- Replaceable gripping face of a drilling vise, one on each jaw; the two close on each other.
- Datum: the bed, and the middle of the jaw. The iron seat behind the plate is 90 mm wide and rises 25 mm above the bed, with a corner radius of 1.5 mm at the bed.
- Two M5 screws come through the jaw from behind, 28 mm either side of the middle and 17.5 mm above the bed. They stand 5.5 mm out of the seat.
- One plate travels along the bed and mustn't rub on it.
- Must grip flat work 90 mm wide or more, and small round bars held upright, without marking finished surfaces.
- Up to 4 kN, possibly all at the top edge. Steel chips, oil, knocks from drills.
- 10,000 a year.

The face must stay flat and unmarked under 4 kN, so this is C45 bar, sawn, milled and tapped, then induction hardened on the face and ground on both sides. It is left smooth to spare the work.

At 100 x 30 mm the plate overhangs the seat by 5 mm at each end and 5.5 mm at the top. With all the force on that top edge, 4,000 x 5.5 / (100 x 6² / 6) = 37 MPa, so 6 mm is thick enough. It also covers the 5.5 mm of screw, whose end stays 0.5 mm below the face.

The two M5 threads lie 2 mm off the plate's middle. That puts the lower edge 0.5 mm above the bed, and a 1 mm bevel at the back clears the corner radius. The lower corners are notched 8 x 4.5 mm at the bed's edges. An upright groove, 4 mm wide at the face with flanks at right angles, centres small round bars.

The part in CadQuery (millimetres):

```python
"""Jaw plate. Origin: middle of the back. The bed lies toward +y."""

import cadquery as cq

BREAK = 0.5
M5 = 5
JAW_H = 30.5
JAW_PLATE_W, JAW_PLATE_T, NOTCH_L, NOTCH_H = 100, 6, 8, 4.5  # the plates' ends are cut back from the bed's edges
JAW_PLATE_H, VEE_H, VEE_R, BACK_BEVEL = 30, 2, 1, 1  # between those ends they reach to 0.5 off the bed
CAP_PITCH = 56
CAP_Z = -17.5
ROOT_R = 1.5
CAP_OFF = JAW_PLATE_H / 2 - JAW_H - CAP_Z

edge, step = JAW_PLATE_H / 2, JAW_PLATE_W / 2 - NOTCH_L

notch = (
    cq.Workplane("XY")
    .moveTo(step, edge - NOTCH_H)
    .rect(2 * NOTCH_L, 2 * NOTCH_H, centered=False)
    .extrude(2 * JAW_PLATE_T, both=True)
    .edges("|Z and <X and <Y")
    .fillet(ROOT_R)
)

vee = (  # for round work
    cq.Workplane("XZ")
    .polyline([(0, VEE_H - JAW_PLATE_T), (-VEE_H, -JAW_PLATE_T), (VEE_H, -JAW_PLATE_T)])
    .close()
    .extrude(JAW_PLATE_H, both=True)
    .edges(">Z")
    .fillet(VEE_R)
)

result = (
    cq.Workplane("XY")
    .box(JAW_PLATE_W, JAW_PLATE_H, JAW_PLATE_T)
    .translate((0, 0, -JAW_PLATE_T / 2))
    .faces("<Z")
    .edges()
    .chamfer(BREAK)
    .edges(">Z and >Y")
    .chamfer(BACK_BEVEL)  # clears the root of the fixed jaw
    .cut(notch)
    .cut(notch.mirror("YZ"))
    .faces(">Z")
    .workplane(origin=(0, -CAP_OFF, 0))
    .rarray(CAP_PITCH, 1, 2, 1)
    .hole(M5)
    .cut(vee)
)
```
